A torch cable, 24 mm thick, runs through the middle of a robot's wrist, past a pair of greased bevel gears. We need the sleeve that keeps the two apart.

Datum: the floor of the gear room in the wrist head; positions count forward from there. The floor has a round hole of 50 mm, in which the sleeve is fixed. The turning tool flange has a lip seal, 45 mm inside, at 52.5 to 56.5 mm. The flange's front face is at 59.5 mm, and nothing fixed may reach it. The gear's bore, which turns round the sleeve, is 50 mm. A plastic cable bush, 41 mm outside and 60 mm long, is pushed in from the rear. The flange turns ±270° at up to 120 rpm. 100 a year.

A seal lip needs a round, smooth, hard surface, and the space between cable bush and seal allows only a 2 mm wall. That points to steel: C45 tube, turned and blackened, 41 mm inside and 45 mm outside.

At the rear a seat 6 mm long is turned 0.08 mm larger than the 50 mm hole and pressed in. A collar, 54 mm across and 3 mm thick, stops it on the floor, so the nose always ends at the same depth.

The nose reaches 58 mm forward. It passes right through the seal and stops 1.5 mm short of the flange's face. Its end is chamfered so that the lip slides on unharmed. Round the sleeve, the gear's bore has 2.5 mm of air.

At 120 rpm the lip rubs at only 0.28 m/s, so the surface is not hardened.

CAD program (FreeCAD, mm):

```python
"""Wrist liner."""

import FreeCAD as App
import Part
from FreeCAD import Vector

FRONT = Vector(1, 0, 0)
LEFT = Vector(0, 1, 0)
ORIGIN = Vector(0, 0, 0)
LEAD = 0.5  # lead-in chamfer of seats and spigots
SLIP = 0.04  # what the pressed seat's radius is larger than its hole's

LINER_SEAL_BORE = 45  # between the wrist's liner and the flange
FLANGE_OUT = 75
PASSAGE = 50  # the hole in the gear room's floor
HEAD_FLOOR = 15.5
LINER_BORE = 41
LINER_REAR = HEAD_FLOOR - 6


def round_solid(at, way, outline):
    """A solid of revolution from (radius, height along way) corners."""
    points = [at + LEFT * r + way * h for r, h in outline]
    section = Part.Face(Part.makePolygon(points + points[:1]))
    return section.revolve(at, way, 360)


def make_wrist_liner():
    """It keeps the torch cable off the bevel gears; the flange's inner seal runs on its nose and keeps their grease in.

    x runs forward from the wrist's centre; the gear room's floor, from which the brief counts, lies at x = 15.5 (HEAD_FLOOR).
    """
    land, seat, bore, rear, end = LINER_SEAL_BORE / 2, PASSAGE / 2 + SLIP, LINER_BORE / 2, LINER_REAR, FLANGE_OUT - 1.5
    return round_solid(ORIGIN, FRONT, [
        (bore + LEAD, rear), (seat - LEAD, rear), (seat, rear + LEAD), (seat, HEAD_FLOOR),
        (seat + 2, HEAD_FLOOR), (seat + 2, HEAD_FLOOR + 3), (land, HEAD_FLOOR + 3),
        (land, end - 1.5), (land - LEAD, end), (bore + LEAD, end), (bore, end - LEAD), (bore, rear + LEAD),
    ])


result = make_wrist_liner()
Part.show(result)
```
